Design the ring that frames a depth camera's window in the plastic cover of a delivery robot. One looks forward and one backward, so 240 are needed a year.

- Cover: 3 mm wall, formed, with a 38 mm round hole. Its outside is a cylinder of 556.7 mm radius about an upright axis, and it varies by some tenths.
- Datum: the cover's outer face at the hole's centre.
- Camera: fixed to the chassis, not to the cover. Its flat front, 34 mm across, lies 6.7 mm behind the datum and must not be touched.
- Lenses: two 9 mm openings, 7 mm either side of the centre and 1 mm deep. Keep the view clear to 30° from their outer edges.
- The ring hides the cut edge of the hole and stays on when the cover is taken off.
- Indoors, wiped with cleaner.

The back of the flange has to follow a curved cover, and 240 a year don't pay for a mould, so the ring is sintered in PA12 and painted.

A 46 mm flange covers the hole's edge by 4 mm all round. Its back is curved to a 557 mm radius, which leaves 0.3 mm for glue and for the cover's scatter. The front edge is rounded by 2 mm.

A 37.6 mm spigot centres the ring in the 38 mm hole. It ends 6 mm behind the datum, which is past the wall but still 0.7 mm short of the camera.

The opening is a cone, 28 mm at the back and 36 mm at the front. The narrow end hides the camera's rim. From a lens's outer edge, 11.5 mm off centre, the front edge is 6.5 mm farther out and 10.2 mm ahead, so the view is clear to 32°.

The model, in FreeCAD:

```python
"""Camera bezel. Its front faces -y and z points up; the datum, the cover's outer face at the hole's centre, lies at (0, -251.7, 195)."""

import FreeCAD as App
import Part
from FreeCAD import Vector

FORM_PLAY = 0.3
BASE_Y = 255
END_R = 560
PANEL_INSET = 3.3
EYE_Z = 195
EYE_D = 38


def rod(d, start, end, end_d=None):
    """A cylinder from one point to another; a cone if end_d is given."""
    way = end - start
    if end_d:
        return Part.makeCone(d / 2, end_d / 2, way.Length, start, way)
    return Part.makeCylinder(d / 2, way.Length, start, way)


def along_y(d, x, z, y0, y1, end_d=None):
    return rod(d, Vector(x, y0, z), Vector(x, y1, z), end_d)


def end_face(inset):
    """An upright cylinder on the axis of the cover's outside; its radius is END_R less inset."""
    return Part.makeCylinder(END_R - inset, 300, Vector(0, END_R - BASE_Y, 0))


face = BASE_Y - PANEL_INSET
part = along_y(EYE_D + 8, 0, EYE_Z, 2 - face, -face - 2.5)
front_edges = [e for e in part.Edges if abs(e.CenterOfMass.y - (-face - 2.5)) < 0.01]
part = part.makeFillet(2, front_edges)
part = part.cut(end_face(PANEL_INSET - FORM_PLAY))
part = part.fuse(along_y(EYE_D - 0.4, 0, EYE_Z, 6 - face, -face - 1)).removeSplitter()
part = part.cut(along_y(EYE_D - 10, 0, EYE_Z, 6 - face, -face - 2.5, end_d=EYE_D - 2))

result = part.removeSplitter()
Part.show(result)
```
